In the middle of a servo's gear train, one part has to carry a wheel low down and drive another wheel high up. It turns on a fixed 2 mm m6 pin between two bushes whose faces are at z = 0 and z = 14.2 mm.

The carried wheel has a 4.00 mm bore, is 2.5 mm wide and must sit at z = 3.7 to 6.2 mm, fast on the part. The driven wheel lies at z = 9.7 to 13.7 mm, 12.25 mm away: 39 teeth, module 0.5, 20°, profile shift -0.4, for a ratio of 3.9:1.

Below the carried wheel, at z = 0.3 to 2.8 mm, another gear of 13.56 mm diameter turns 9.2 mm away, so there is only 2.4 mm of radius there. At stall the part carries 0.43 N·m either way; it runs at up to 1,170 rpm in grease. 30,000 a year.

The tight spot sets the shape: a slim plain sleeve below and teeth above. The sleeve is 4.02 mm across, which clears the neighbouring gear by about 0.4 mm. It is 6.1 mm long, and the carried wheel presses onto it as far as the shoulder under the teeth, with 0.02 mm of grip.

Ten teeth of module 0.5 give the 3.9:1. They are shifted out by 0.4 against undercut, which balances the wheel's shift. Their root is 4.15 mm across, a little over the sleeve, so the hob runs out freely. I cut them over the whole 7.7 mm from the shoulder to the top, although the driven wheel uses only 4 mm.

There the force is 0.43 / 0.0025 = 172 N, about 260 MPa at the root with a form factor of 3. That calls for case-hardened 16MnCr5, with the seat ground afterwards for its press fit. The bore is 2.04 mm, and 0.4 mm of end play remains.

The model, in CadQuery:

```python
"""Second pinion. Here z = 0 is the shoulder under the teeth, which sits 6.2 mm above the lower bush's face."""

import math
import cadquery as cq

MESHES = [(0.3, 12, 44), (0.4, 10, 36), (0.5, 10, 39), (0.6, 10, 39)]
SHIFT = 0.4
PRESSURE_ANGLE = 20


def polar(radius, degrees):
    angle = math.radians(degrees)
    return radius * math.cos(angle), radius * math.sin(angle)


PIN_D = [2, 2, 3]
PIN_PLAY = 0.04
PINION_BORE = [d + PIN_PLAY for d in PIN_D]
SEAT_D, SEAT_L, SEAT_GRIP = [3.2, 4, 4.8], [2.7, 6.1, 4.2], [0.02, 0.02, 0.025]
PINION_W = [3.8, 7.7, 9.6]
GEAR_CHAMFER = 0.15


def tip_d(module, teeth, shift):
    return module * (teeth + 2 + 2 * shift)


def root_d(module, teeth, shift):
    return module * (teeth - 2.5 + 2 * shift)


def tooth_gap(module, teeth, shift, backlash, tip):
    """One gap of involute teeth that reach to the radius tip, on +x, with a round root."""
    angle, pitch = math.radians(PRESSURE_ANGLE), module * teeth / 2
    base, root = pitch * math.cos(angle), root_d(module, teeth, shift) / 2
    tooth = (module * (math.pi / 2 + 2 * shift * math.tan(angle)) - backlash) / (2 * pitch) + math.tan(angle) - angle

    def flank(r, side):
        roll = math.acos(min(base / r, 1))
        return polar(r, side * math.degrees(math.pi / teeth - tooth + math.tan(roll) - roll))

    start = max(base, root + module / 5)
    radii = [start + (tip + module / 20 - start) * (k / 4) ** 1.5 for k in range(5)]
    lower = [flank(r, -1) for r in radii]
    upper = [flank(r, 1) for r in reversed(radii)]
    return (
        cq.Workplane("XY")
        .moveTo(*lower[0])
        .spline(lower[1:], includeCurrent=True)
        .lineTo(tip + module, 0)
        .lineTo(*upper[0])
        .spline(upper[1:], includeCurrent=True)
        .threePointArc((root, 0), lower[0])
        .close()
    )


def tooth_gaps(module, teeth, shift, backlash, width):
    """All the gaps of a gear; a tooth stands on +x."""
    gap = tooth_gap(module, teeth, shift, backlash, tip_d(module, teeth, shift) / 2).extrude(width).val()
    return (
        cq.Workplane("XY")
        .polarArray(0, 180 / teeth, 360, teeth)
        .eachpoint(lambda loc: gap.moved(loc))
    )


def turned(profile):
    return cq.Workplane("XZ").polyline(profile).close().revolve(360, (0, 0, 0), (0, 1, 0))


stage = 1

module, teeth, _ = MESHES[stage + 1]
bore, seat, tip = PINION_BORE[stage] / 2, (SEAT_D[stage] + SEAT_GRIP[stage]) / 2, tip_d(module, teeth, SHIFT) / 2
foot, head, c = -SEAT_L[stage], PINION_W[stage], GEAR_CHAMFER
gear = turned([(bore, foot), (seat - c, foot), (seat, foot + 2 * c), (seat, 0), (tip - c, 0), (tip, c), (tip, head - c), (tip - c, head), (bore, head)])
gear = gear.cut(tooth_gaps(module, teeth, SHIFT, 0, head))

result = gear
```
